The inner side of a robot's right thigh is open, with the back of the hip motor and its electronics showing. This cover closes the upper part. Datum: the hip axis and the thigh's inner face, inboard positive.

- The motor's barrel, 73 mm in radius, ends at +6 mm. The motor's housing, 110 mm across, stands out of it to +15.5 mm. A circuit board 70 mm across lies behind that, and a turning hub 20 mm across reaches +25 mm. The cable plugged into the board reaches +24.5 mm, and in its bend still +23.5 mm at 57 mm from the hip axis.
- M3 threads: two in the barrel's face at 64 mm radius, 15 degrees above level, front and rear; one on a rib at -47 mm, 252 mm below and 50 ahead.
- The next cover begins 262.5 mm below.
- An 8 mm cable swings in as the hip bends. It enters at 70 mm radius, 30 degrees ahead of the top, and stays plugged in when the cover comes off.
- A strap or cable along the thigh's front needs a guide.

50 a year, indoors.

Most of the thigh needs only a shallow cover, 16 mm deep. The hub on the hip axis reaches 25 mm, so a low dome rises there to 27.5 mm. With its 2 mm wall it clears the hub by 0.5 mm.

The cable's way in is a notch in the rim, 35 mm long and 10 deep. It is open toward the thigh, so the cover lifts off over the plugged cable.

Three M3 screws hold it, sunk in posts. The lowest post is 62 mm long to reach the rib. It stands 270 to 290 mm from the upper two, and a print's shrinkage adds up over that length, so its hole is 0.5 mm wider.

The side walls end blunt where they meet the round barrel; run out fully, they would be knife edges. An eye with a slot of 8.5 × 54 mm on the front edge guides the strap.

Dome, long post and eye in one piece, without tooling, mean PA12 printed in powder, then painted.

The part in build123d (millimetres):

```python
"""Right upper thigh cover: x inboard, y to the rear, z up. The hip axis is the x axis, and the thigh's inner face lies at x = 28.
It is drawn as the left cover, with x outward and that face at x = -28, and then mirrored."""

import math
from collections import namedtuple
from functools import cache
from build123d import *

THIGH = 410
WALL = 2
SHRINK_ROOM = 0.5  # the far screw hole of a long cover is so much wider
GROOVE_W, GROOVE_DEEP = 1, 0.5  # a seam within one cover
HIP_R = 66
KNEE_R = 73
LEG_IN = -44
BARREL_R = 73
HIP_DOME = (59, -55.5)
THIGH_BACK = 5
THIGH_SEAM = -262
THIGH_WALL_END = (15.5, -28)
LENS_R = 116
HIP_LENS_AT = (94, 67)
Drive = namedtuple("Drive", "size d body ring_bore ring_split ring_d hub_d out_pcd out_m out_n stack_pcd stack_l spline_d spline_w cup_d end boss_z boss_pcd boss_m boss_n boss_bore "
                            "shield_d motor_d motor_top motor_l rotor_d rotor_bore brake_d brake_l brake_pcd floor wall rated peak speed")
LARGE = Drive(size="32", d=124, body=90, ring_bore=55, ring_split=84, ring_d=120, hub_d=76, out_pcd=65, out_m=5, out_n=8, stack_pcd=100, stack_l=20,
              spline_d=110, spline_w=8, cup_d=82, end=-35, boss_z=-13, boss_pcd=40, boss_m=6, boss_n=10, boss_bore=26, shield_d=91, motor_d=85, motor_top=-38, motor_l=18,
              rotor_d=67, rotor_bore=60, brake_d=54, brake_l=10, brake_pcd=43, floor=-57, wall=2.5, rated=120, peak=261, speed=180)
WIDE = LARGE._replace(size="40", d=139, body=110, stack_pcd=120, spline_d=135, spline_w=10, cup_d=102, end=-47, boss_z=-20, boss_m=8, boss_n=8, shield_d=111,
                      motor_d=105, motor_top=-50, rotor_d=87, rotor_bore=80, brake_d=70, brake_pcd=58, floor=-69, rated=198, peak=396, speed=150)
FLANGE_T = 7
FLANGE_Z = LARGE.end - FLANGE_T
LEG_FACE = 28
KNEE_WEB, HIP_WEB = 14, 8
THIGH_IN, HIP_IN = LEG_FACE + FLANGE_Z - KNEE_WEB, LEG_FACE + WIDE.end - FLANGE_T - HIP_WEB
THIGH_RIB = (-285, -238, 19)
HIP_NOTCH = 120
HIP_NOTCH_L = 35
CUT = Mode.SUBTRACT
FAR = 700


def polar(r, degrees, about=(0, 0)):
    return about[0] + r * math.cos(math.radians(degrees)), about[1] + r * math.sin(math.radians(degrees))


def both(u):
    return -u, u


def outline(*corners):
    """A face through corners (u, v) or (u, v, radius)."""
    points, runs = [Vector(*c[:2]) for c in corners], []
    for k, (corner, p) in enumerate(zip(corners, points)):
        a, b = (points[k - 1] - p).normalized(), (points[(k + 1) % len(points)] - p).normalized()
        half, r = math.radians(a.get_angle(b)) / 2, corner[2] if len(corner) > 2 else 0
        runs.append([p + a * (r / math.tan(half)), p + (a + b).normalized() * (r / math.sin(half) - r), p + b * (r / math.tan(half))] if r else [p])
    edges = [Edge.make_three_point_arc(*run) for run in runs if len(run) == 3]
    edges += [Edge.make_line(a[-1], b[0]) for a, b in zip(runs, runs[1:] + runs[:1]) if (a[-1] - b[0]).length > 1e-5]
    face = Face(Wire(edges))
    return face if face.normal_at().Z > 0 else -face


def oblong(u0, u1, v0, v1, r=0):
    return outline((u0, v0, r), (u1, v0, r), (u1, v1, r), (u0, v1, r))


def disc(r, at=(0, 0)):
    return Face(Wire.make_circle(r, Plane(origin=at)))


def grown(face, by):
    face = Face(face.faces()[0].outer_wire().offset_2d(by)) if by else face.faces()[0]
    return face if face.normal_at().Z > 0 else -face


def prism(face, axis, a, b):
    """The face, drawn in (y, z), (x, z) or (x, y), from a to b along the axis "x", "y" or "z"."""
    a, b = sorted((a, b))
    plane = {"x": Plane.YZ.offset(a), "y": Plane.XZ.offset(-b), "z": Plane.XY.offset(a)}[axis]
    solids = [Solid.extrude(plane * f, plane.z_dir * (b - a)) for f in face.faces()]
    return solids[0] if len(solids) == 1 else Compound(solids)


def along_x(face, a, b, mode=Mode.ADD):
    add(prism(face, "x", a, b), mode=mode)


def along_z(face, a, b, mode=Mode.ADD):
    add(prism(face, "z", a, b), mode=mode)


def block(xs, ys, zs, mode=Mode.ADD):
    along_z(oblong(*xs, *ys), *zs, mode)


def facing(way, at=(0, 0, 0)):
    """A place whose z points the way named."""
    return Pos(*at) * {"+z": Rot(), "-z": Rot(180, 0, 0), "+y": Rot(-90, 0, 0), "-y": Rot(90, 0, 0), "+x": Rot(90, 90, 0), "-x": Rot(90, -90, 0)}[way]


def profile(*corners):
    """A section through corners (radius, z). A third number rounds that corner; a negative one chamfers it."""
    points = []
    for k, c in enumerate(corners):
        if len(c) > 2 and c[2] < 0:
            for near in (corners[k - 1], corners[(k + 1) % len(corners)]):
                step = -c[2] / math.dist(c[:2], near[:2])
                points.append((c[0] + (near[0] - c[0]) * step, c[1] + (near[1] - c[1]) * step))
        else:
            points.append(c)
    return outline(*points)


def revolved(*corners):
    return Solid.revolve(Plane.XZ * profile(*corners), 360, Axis.Z)


def level(shape, axis, at):
    """The edges that lie in that plane."""
    k = "xyz".index(axis)
    return [e for e in shape.edges() if all(abs(tuple(e.position_at(t))[k] - at) < 1e-3 for t in (0, 0.4, 1))]


def other_hand(part):
    with BuildPart() as p:
        add(part)
        mirror(about=Plane.YZ, mode=Mode.REPLACE)
    return p.part


BUTTON = "ISO7380"
SUNK = "ISO10642"
CLEARANCE = {2.5: 2.9, 2.9: 3.4, 3: 3.4, 4: 4.5, 5: 5.5, 6: 6.6, 8: 9}
COUNTERBORE = {2.5: 5.5, 2.9: 6.5, 3: 6.5, 4: 8, 5: 10, 6: 11, 8: 15}
Screws = namedtuple("Screws", "norm d length grip seats")


def spot(way, height, at):
    """A place at that height along the way's axis; at gives the two other coordinates."""
    xyz = list(at)
    xyz.insert("xyz".index(way[1]), height)
    return facing(way, xyz)


def screws(norm, d, length, grip, way, height, spots):
    """A set of screws whose heads look that way and bear at that height. grip: how much they pass before the thread begins."""
    return Screws(norm, d, length, grip, [spot(way, height, at) for at in spots])


def cut_at(s, *corners):
    hole = revolved(*corners)
    add([place * hole for place in s.seats], mode=CUT)


def clearance(s, well=0, past=0, wider=0):
    """Clearance holes with their countersinks; well: how deep the head is sunk."""
    r, head = (CLEARANCE[s.d] + wider) / 2, 1.12 * s.d if s.norm == SUNK else COUNTERBORE[s.d] / 2
    mouth = [(0, well), (head + well, well)] if s.norm == SUNK else [(0, well), (head, well), (head, 0)] if well else [(0, 0)]
    cut_at(s, *mouth, (r, r - head if s.norm == SUNK else 0), (r, -s.grip - past), (0, -s.grip - past))


def posts(s, reach=90, d=11):
    """Bosses round the screws, from what they stand on out to the cover's wall."""
    return [place * Solid.make_cylinder(d / 2, reach, Plane.XY.offset(-s.grip)) for place in s.seats]


def hollowed(body, room, *keep):
    """A cover: its outer body less the room inside, in which some bosses are left standing."""
    add(body)
    add(room.cut(*keep) if keep else room, mode=CUT)


@cache
def thigh_outline():
    lean = 180 - math.degrees(math.asin((KNEE_R - HIP_R) / THIGH))
    with BuildSketch() as s:
        add([outline(polar(HIP_R, lean), polar(KNEE_R, lean, (0, -THIGH)), (THIGH_BACK, -THIGH), (THIGH_BACK, 0)), disc(BARREL_R), disc(KNEE_R, (0, -THIGH))])
        fillet([v for v in s.vertices() if abs(v.X - THIGH_BACK) < 0.01], 25)
        fillet([v for v in s.vertices() if v.X < -HIP_R and -BARREL_R < v.Y < -10], 120)
    return s.sketch


def inner_screws(x, spots):
    return screws(BUTTON, 3, 10, 3, "-x", x - 3, spots)


UPPER_RING, UPPER_PAD = inner_screws(HIP_IN, [polar(64, a) for a in (15, 165)]), inner_screws(THIGH_RIB[2], [(-50, THIGH_SEAM + 10)])


def thigh_cover(ring, pad=None, dome=False):
    """The whole inner cover, with the bosses of one of its three parts."""
    bodies = []
    for wall in (0, WALL):
        body = prism(grown(thigh_outline(), -wall), "x", LEG_IN + wall, THIGH_IN + wall)
        body = body.fillet(7 - wall, level(body, "x", LEG_IN + wall))
        if dome:
            (r, x), foot = HIP_DOME, -LEG_IN - 4.5
            body += facing("-x") * revolved((0, foot), (BARREL_R - 1.5 - 1.3 * wall, foot), (r - 0.5 * wall, -x - wall, 8 - wall), (0, -x - wall))
        bodies.append(body)
    hollowed(*bodies, *posts(ring, d=10))
    if pad:
        add(posts(pad, THIGH_RIB[2] - LEG_IN - 1))
        clearance(pad, well=80, wider=SHRINK_ROOM)
    clearance(ring, well=30)


@cache
def make_left_upper_thigh_cover():
    with BuildPart() as p:
        thigh_cover(UPPER_RING, UPPER_PAD, dome=True)
        along_x(disc(BARREL_R + 0.2), HIP_IN, FAR, CUT)
        along_x(outline((-FAR, THIGH_WALL_END[1]), (-FAR, FAR), (FAR, FAR), (FAR, -FAR), (THIGH_WALL_END[0], -FAR), THIGH_WALL_END), HIP_IN, FAR, CUT)  # the walls end blunt at the barrel
        along_x(disc(LENS_R + GROOVE_W, HIP_LENS_AT).cut(disc(LENS_R, HIP_LENS_AT)), -FAR, HIP_DOME[1] + GROOVE_DEEP, CUT)
        block(both(FAR), both(FAR), (-FAR, THIGH_SEAM), CUT)
        with BuildSketch(Plane.YZ.offset(THIGH_IN - 8)):  # the eye that guides a strap or cable
            add(oblong(-84, -67.8, -238, -172, 6))
            add(oblong(-79.5, -71, -232, -178, 3), mode=CUT)
        extrude(amount=7)
        add(Rot(HIP_NOTCH, 0, 0) * prism(oblong(HIP_IN - 10, HIP_IN + 1, *both(HIP_NOTCH_L / 2)), "y", 62, 80), mode=CUT)  # the leg cable enters
    return p.part


@cache
def make_right_upper_thigh_cover():
    return other_hand(make_left_upper_thigh_cover())


result = make_right_upper_thigh_cover()
```
